- Holds five motor leads where they come up past the edge of a circuit board, so that they neither chafe on the board nor pull on their plugs.
- Datum: board centre, top face. Board 1.6 mm thick, 75 mm radius.
- The board's notch is 10 mm wide and runs in from the rim along x. Its round end is centred on (-59, 31).
- The nearest fixing is an M4 board screw at (-52, 46), with an 8 mm head.
- Leads: three for the motor phases and two for a thermal switch, each 1.7 mm across. The two groups stay apart.
- The leads are already in the notch when this part is fitted, and go into it one at a time, from the rim side.
- Live at up to 566 V, the peak of the rectified 400 V mains, so it must not feed a flame. The mould can't have slides.
- 20,000 a year.

The leads can't be threaded, so they snap in sideways. Two eyes open toward the rim through 1.5 mm mouths, which a 1.7 mm lead has to squeeze past. Three leads together need a 3.66 mm circle; the phase eye is 3.6 mm and nips them lightly. The pair's eye is 3 mm, less than two leads side by side.

A 1.5 mm plate reaches to the board screw and is clamped under its head. One screw alone would let it turn. A U-shaped skirt, 9.6 mm wide, therefore drops into the 10 mm notch. It also covers the board's cut edge, reaching 0.4 mm below the underside.

Flame-retardant polyamide is springy enough for the mouths and insulates. Eyes, mouths and skirt all run square to the board, so a two-part injection mould releases them without slides.

CAD program (CadQuery, mm):

```python
"""Lead clip. It lies under a board screw and lines the board's notch; the leads snap into its two eyes one by one. z = 0 is the board's top."""

import math

import cadquery as cq

board_thick = 1.6
tray_screws = [(47, 51), (54, 0), (47, -51)]
board_screws = tray_screws + [(-32, -51), (-52, 46)]
tray_floor = 1.5
lead_notch, notch_w = (-59, 31), 10
eye_x, eye_face, eye_height, eye_mouth = -59.5, -62.7, 6, 1.5  # the lead clip
phase_eye, switch_eye = (29, 3.6), (33.3, 3)  # y and bore


def bore(line):
    """A line of (r, z), closed to the axis and revolved about z."""
    return (
        cq.Workplane("XZ")
        .polyline([(0, line[0][1]), *line, (0, line[-1][1])])
        .close()
        .revolve(360, (0, 0), (0, 1))
    )


def flared(points, height, draft):
    """A closed outline at z = 0, drawn up to height and widening on the way."""
    bottom = cq.Workplane("XY").polyline(points).close()
    top = (
        cq.Workplane("XY", origin=(0, 0, height))
        .polyline(points)
        .close()
        .offset2D(height * math.tan(math.radians(draft)), "intersection")
    )
    return cq.Workplane(obj=cq.Solid.makeLoft([bottom.val(), top.val()], True))


(x, y), (screw_x, screw_y), ear, half = lead_notch, board_screws[-1], 4.5, eye_mouth / 2

# the plate under the screw; the third number rounds that corner
corners = [
    (eye_face, y - 5.6, 0.5),
    (x + 6, y - 5.6, 0.5),
    (x + 6, screw_y - ear, 1),
    (screw_x + ear, screw_y - ear, 4),
    (screw_x + ear, screw_y + ear, 4),
    (screw_x - ear / 2, screw_y + ear, 4),
    (eye_face, y + 9, 4),
]
part = cq.Workplane("XY").polyline([c[:2] for c in corners]).close().extrude(tray_floor)
for corner_x, corner_y, radius in corners:
    part = part.edges(
        cq.selectors.NearestToPointSelector((corner_x, corner_y, tray_floor / 2))
    ).fillet(radius)
part = part.cut(
    cq.Workplane("XY").center(screw_x, screw_y).circle(4.5 / 2).extrude(tray_floor)
)

# the lining of the board's notch
outer, inner = (notch_w - 0.4) / 2, (notch_w - 2) / 2
lining = (
    cq.Workplane("XY")
    .moveTo(eye_face, y - outer)
    .lineTo(x, y - outer)
    .threePointArc((x + outer, y), (x, y + outer))
    .lineTo(eye_face, y + outer)
    .lineTo(eye_face, y + inner)
    .lineTo(x, y + inner)
    .threePointArc((x + inner, y), (x, y - inner))
    .lineTo(eye_face, y - inner)
    .close()
    .extrude(-board_thick - 0.4)
)
part = part.union(lining)

# the block that holds the eyes
block = (
    cq.Sketch()
    .rect(2 * (eye_x - eye_face), 2 * 5.2)
    .vertices("<X")
    .fillet(0.6)
    .reset()
    .vertices(">X")
    .fillet(3)
    .reset()
)
part = part.union(
    cq.Workplane("XY", origin=(eye_x, y, tray_floor))
    .placeSketch(block)
    .extrude(eye_height - tray_floor, taper=1)
)

# the eyes and their mouths
mouth = [(0, half), (eye_face - eye_x + 0.8, half), (eye_face - eye_x - 0.4, half + 0.7)]
mouth += [(u, -v) for u, v in mouth[::-1]]
for eye_y, d in (phase_eye, switch_eye):
    eye = bore([(d / 2, 0), (d / 2 + 0.05, eye_height - 0.8), (d / 2 + 0.2, eye_height)])
    part = part.cut(eye.translate((eye_x, eye_y, 0)))
    part = part.cut(flared(mouth, eye_height, 0.5).translate((eye_x, eye_y, 0)))

result = part
```
